- Last gear of a toy robot's wheel drive; it turns the wheel's axle.
- Driver: a 10-tooth acetal pinion, module 0.5, 20° pressure angle, profile shift +0.3, centre distance 9.5. Ratio 2.8 to 1.
- Axle end: 3.96 across with two flats 2.40 apart, 4.3 long.
- Along the axle there is 4.9 of room, between a fixed post on the inner side and a flat cover on the outer. The post stands off centre and touches nothing beyond 4.1 from the axis.
- Peak torque 0.15 N m at the axle, at up to 80 rpm.
- Greased, in a closed case.
- Quiet running matters.
- Two a robot, 40,000 a year.

The ratio calls for 28 teeth. A shift of −0.3 balances the pinion's +0.3, so the centre distance stays 9.5 mm. Nylon against the acetal pinion runs quietly.

At the peak, the teeth carry 150 / 7 = 21 N over a 4.3 mm face. When one tooth carries it all, 0.75 mm above a root 0.74 mm thick, that root bends at 6 × 21 × 0.75 / (4.3 × 0.74²) = 40 MPa. This is the tightest spot: moist nylon yields at about 45 MPa, so the teeth take the peak with little to spare. The two flats bear unevenly, most at their edges, with about 21 MPa there, so the gear uses the flats' full length. The bore is 0.06 mm tight on the axle, to keep backlash out of the drive.

A solid disc this thick would shrink unevenly and spoil the teeth. A ring groove 2.2 mm deep leaves a rim of about 1.2 mm and a hub of 1.75 mm.

Three gates feed the web evenly, which keeps the gear round. Their scars lie in dimples 0.3 mm deep on the inner face, centred 4.9 mm from the axis, outside the post's track.

CAD program (CadQuery, mm):

```python
"""Axle gear."""

import math
import cadquery as cq

FINE = 0.5
SHIFT = 0.3
AXLE_TEETH = 28
AXLE_D = 4
AXLE_FLAT = 2.4
AXLE_PLAY = 0.04
AXLE_GEAR_W = 4.3
AXLE_GATES = 4.9
AXLE_DIMPLE = 0.3


def polar(r, degrees):
    return r * math.cos(math.radians(degrees)), r * math.sin(math.radians(degrees))


def toothed(module, teeth, shift=0):
    """A 20 degree involute wheel with a tooth on +x and 0.2 module of backlash a pair."""
    pitch, angle = module * teeth / 2, math.radians(20)
    base, root, tip = pitch * math.cos(angle), pitch + module * (shift - 1.25), pitch + module * (shift + 1)
    thick = module * (math.pi / 2 + 2 * shift * math.tan(angle) - 0.1)

    def half(r):
        at = math.acos(min(base / r, 1))
        return math.degrees(thick / 2 / pitch + math.tan(angle) - angle - math.tan(at) + at)

    start = base if base > root + 0.1 * module else root
    middle, step = (start + tip) / 2, 360 / teeth
    wheel = cq.Workplane("XY").moveTo(*polar(root, -half(root)))
    for a in (k * step for k in range(teeth)):
        if start > root:
            wheel = wheel.lineTo(*polar(start, a - half(start)))
        wheel = (
            wheel.threePointArc(polar(middle, a - half(middle)), polar(tip, a - half(tip)))
            .lineTo(*polar(tip, a + half(tip)))
            .threePointArc(polar(middle, a + half(middle)), polar(start, a + half(start)))
        )
        if start > root:
            wheel = wheel.lineTo(*polar(root, a + half(root)))
        wheel = wheel.threePointArc(polar(root - 0.1 * module, a + step / 2), polar(root, a + step - half(root)))
    return wheel.close()


bore = (
    cq.Workplane("XY")
    .circle((AXLE_D - AXLE_PLAY - 0.06) / 2)
    .extrude(AXLE_GEAR_W)
    .intersect(cq.Workplane("XY").rect(AXLE_D, AXLE_FLAT - 0.06).extrude(AXLE_GEAR_W))
)
track = (
    cq.Workplane("XZ")
    .polyline([(3.7, AXLE_GEAR_W), (5, AXLE_GEAR_W), (4.9, 2.1), (3.8, 2.1)])
    .close()
    .revolve(360, (0, 0, 0), (0, 1, 0))
)
# on the free face, outside the post's track
dimples = cq.Workplane("XY").polarArray(AXLE_GATES, 60, 360, 3).circle(1.4 / 2).extrude(AXLE_DIMPLE)

result = (
    toothed(FINE, AXLE_TEETH, -SHIFT)
    .extrude(AXLE_GEAR_W)
    .cut(bore)
    .faces(">Z")
    .edges(cq.selectors.BoxSelector((-AXLE_D / 2, -AXLE_D / 2, AXLE_GEAR_W - 0.1), (AXLE_D / 2, AXLE_D / 2, AXLE_GEAR_W + 0.1)))
    .chamfer(0.2)
    .cut(track)
    .cut(dimples)
)
```
